The upper run of a robot's rubber track passes over a free-turning roller on a tensioning arm, in mud and water at about 350 rpm. Measured outward from the arm's face, the roller's two 15 x 35 x 11 mm bearings start at 8 and 41 mm, its axle has a 30 mm collar that stands 4 mm high, and the track is centred at 23 mm, with its inner face 57 mm from the axis and horns 15 mm high and 21 mm wide that must pass freely. It carries up to 0.8 kN when the track is tight; 200 rollers a year have to come without costly tooling.

Two treads with a groove between them carry the band and let the horns through. The groove is 22 mm wide and 16 mm deep, which leaves 0.5 mm at each side and 1 mm below.

Black acetal suits it: it does not rust, takes up almost no water and runs quietly on rubber. At 200 a year I turn it from bar and save a mould.

The roller is 114 mm across and starts 2 mm from the arm. That leaves 10 mm for the inner tread, while the outer one has 20 mm. A 100 mm recess, 4 mm deep, clears the axle's collar by 2 mm.

The bearing seats are 34.8 mm, 0.2 mm under the bearings, because plastic needs more grip than metal. A shoulder between the seats stops both outer rings.

CAD program (CadQuery, mm):

```python
"""Top roller. Its axis is z, and the arm's face lies at z = 242, with outward toward +z."""

import cadquery as cq

HORN_HEIGHT = 15
HORN_WAY = 22
MAIN_Y = 265
ROAD_R = 57
ROAD_WIDTH = 62
ROAD_BEARINGS = (250, 283)
TOP_ROLLER_FACE = 244
WHEEL_BEARING = (15, 35, 11)


def corners(section):
    """The (r, z) corners of a turned section that is given as (diameter, z) or (diameter, z, chamfer)."""
    points, out = [cq.Vector(row[0] / 2, row[1]) for row in section], []
    for k, (row, here) in enumerate(zip(section, points)):
        near = (points[k - 1], points[(k + 1) % len(points)])
        out += [here + (other - here).normalized() * row[2] for other in near] if len(row) > 2 else [here]
    return [(p.x, p.y) for p in out]


def groove(d, root, start, width):
    return [(d, start), (root, start), (root, start + width), (d, start + width)]


def twin_tread(r, middle, width):
    """Two treads, with a way for the horns between them."""
    return [(2 * r, middle - width / 2, 1.5), *groove(2 * r, 2 * (r - HORN_HEIGHT - 1), middle - HORN_WAY / 2, HORN_WAY), (2 * r, middle + width / 2, 1.5)]


def bearing_seats(d, bearings, width):
    """From the outer seat through the shoulder to the inner seat."""
    return [(d, bearings[1]), (d - 4, bearings[1]), (d - 4, bearings[0] + width), (d, bearings[0] + width)]


PLASTIC_FIT = 0.2
ROAD_FACES, ROAD_SEAT = (MAIN_Y - ROAD_WIDTH / 2, MAIN_Y + ROAD_WIDTH / 2), WHEEL_BEARING[1] - PLASTIC_FIT


def road_wheel_section(back):
    """`back` is the face toward the arm, whose recess clears the axle's collar."""
    return [(ROAD_SEAT, ROAD_BEARINGS[0] - 2, 0.5), (100, ROAD_BEARINGS[0] - 2), (100, back), (2 * ROAD_R, back, 1.5), *twin_tread(ROAD_R, MAIN_Y, ROAD_WIDTH)[1:],
            (50, ROAD_FACES[1]), (50, ROAD_FACES[1] - 1.5), (ROAD_SEAT, ROAD_FACES[1] - 1.5, 0.5), *bearing_seats(ROAD_SEAT, ROAD_BEARINGS, WHEEL_BEARING[2])]


roller = (
    cq.Workplane("XZ")
    .polyline(corners(road_wheel_section(TOP_ROLLER_FACE)))
    .close()
    .revolve(360, (0, 0, 0), (0, 1, 0))
)

result = roller
```
